A child aims a toy searchlight by turning its yoke and tipping the lamp in it. Datum: the yoke's underside, on the pivot axis.
- Below: a 15 x 0.5 mm washer on a fixed plinth. A plinth groove of 5.2 radius, 2.6 wide and 1.4 deep, gives the turning stops; the washer has a 2.4 hole over it. Screw heads 5.5 across and 2 high stand on the plinth 20.3 mm out.
- Pivot: a 3.6 shoulder whose head, 5 across, sits 5.5 above datum, over an 8 mm spring washer 0.7 high.
- Lamp: a drum 39.6 wide with a front rim 41.9 across, on 2 mm pins put in from outside, 38.1 up. It sweeps a 25 mm radius, and must swing right through.
- Springs press the drum outward with 17 N at each pin, against the yoke.
- A 5 N shove, 25 mm out, against the stops.
- Carries 0.1 A. 10,000 a year.

Bent strip would need a separate stop and spacers for the lamp, so the yoke is a zinc casting with both cast on. The die parts in the plane of the U, and slides form the foot and the washer's seat.

The arms stand 44 mm apart inside, which lets the 41.9 rim through with 1 mm each side. The drum is narrower, so a 3.4 mm sleeve on each arm reaches in to within 0.05 of it. The springs close their force through pin head, arm and sleeve, so they bend the arms, which are 2.7 thick, no further than it takes to close that gap.

The bow rises from the foot in a half ellipse and passes over the plinth's screw heads. The floor is 4.8 thick at the pivot, which leaves 0.7 for the spring washer.

A 2.2 mm peg, 1.6 long, runs in the groove. The shove puts 5 x 25 / 5.2 = 24 N on it; taken at its tip, that is about 37 MPa at its root.

The part in FreeCAD (millimetres):

```python
"""Yoke. Stands on z = 0; the trunnions lie along x."""

from math import pi, radians, tan
import FreeCAD as App
import Part
from FreeCAD import Vector

PIVOT_HOLE = 3.8
SPOT_D = 8.4
STOP_R = 5.2
STOP_D = 2.2
STOP_L = 1.6
YOKE_W, ARM_T, YOKE_FLOOR, YOKE_BOW, YOKE_FOOT_W, ARM_TIP_R, TRUNNION_Z = 49.4, 2.7, 4.8, 22, 14.5, 2.8, 38.1
ARM_OVER, SLEEVE_D, SLEEVE_PLAY = 2, 3.4, 0.05
DRUM_D = 39.6
ARM_HOLE = 2.1


def both_sides(half):
    """A symmetric outline from its right half."""
    return [*half, *[(-x, y) for x, y in reversed(half)]]


def yoke_bow(half, bow, draft):
    """A half ellipse with straight legs, which narrows (or widens) both ways from the parting plane y = 0."""
    sections = []
    for y in -YOKE_FOOT_W, 0, YOKE_FOOT_W:
        less = abs(y) * tan(radians(draft))
        ellipse = Part.Ellipse(
            Vector(half - less, y, YOKE_BOW),
            Vector(0, y, YOKE_BOW + bow - less),
            Vector(0, y, YOKE_BOW),
        )
        arc = Part.ArcOfEllipse(ellipse, pi, 2 * pi).toShape()
        legs = Part.makePolygon([
            Vector(half - less, y, YOKE_BOW),
            Vector(half - less, y, 2 * YOKE_BOW),
            Vector(less - half, y, 2 * YOKE_BOW),
            Vector(less - half, y, YOKE_BOW),
        ])
        sections.append(Part.Wire([arc, *legs.Edges]))
    return Part.makeLoft(sections, True, True)


drilled = True

outline = both_sides([(YOKE_FOOT_W / 2, -1), (ARM_TIP_R, TRUNNION_Z + ARM_OVER)])
points = [Vector(-YOKE_W, y, z) for y, z in outline]
side = Part.Face(Part.makePolygon([*points, points[0]])).extrude(Vector(2 * YOKE_W, 0, 0))
tip_edges = [e for e in side.Edges if e.BoundBox.ZMin > TRUNNION_Z and e.BoundBox.XLength > YOKE_W]
side = side.makeFillet(ARM_TIP_R, tip_edges)

yoke = (
    yoke_bow(YOKE_W / 2, YOKE_BOW + 0.3, 1.5)
    .cut(yoke_bow(YOKE_W / 2 - ARM_T, YOKE_BOW - YOKE_FLOOR - 0.1, -1.5))
    .common(side)
)
flanks = [f for f in yoke.Faces if isinstance(f.Surface, Part.Plane) and abs(f.normalAt(0, 0).y) > 0.9]
yoke = yoke.makeFillet(0.7, [e for f in flanks for e in f.Edges if e.Length > 2 * ARM_T])

below = Part.makeBox(2 * YOKE_W, 2 * YOKE_FOOT_W, 10, Vector(-YOKE_W, -YOKE_FOOT_W, -10))
stop = Part.makeCone(STOP_D / 2 - 0.1, STOP_D / 2, STOP_L, Vector(0, STOP_R, -STOP_L))
yoke = yoke.cut(below).fuse(stop)

sleeve = Part.makeCylinder(
    SLEEVE_D / 2,
    (YOKE_W - ARM_T - DRUM_D) / 2,
    Vector(DRUM_D / 2 + SLEEVE_PLAY, 0, TRUNNION_Z),
    Vector(1, 0, 0),
)
yoke = yoke.fuse(sleeve).fuse(sleeve.mirror(Vector(0, 0, 0), Vector(1, 0, 0)))

spot = Part.makeCone(SPOT_D / 2, SPOT_D / 2 + 0.2, 2, Vector(0, 0, YOKE_FLOOR))
yoke = yoke.cut(spot)

if drilled:
    pivot_hole = Part.makeCylinder(PIVOT_HOLE / 2, YOKE_BOW, Vector(0, 0, -STOP_L))
    arm_holes = Part.makeCylinder(ARM_HOLE / 2, 2 * YOKE_W, Vector(-YOKE_W, 0, TRUNNION_Z), Vector(1, 0, 0))
    yoke = yoke.cut(pivot_hole).cut(arm_holes)

result = yoke
Part.show(result)
```
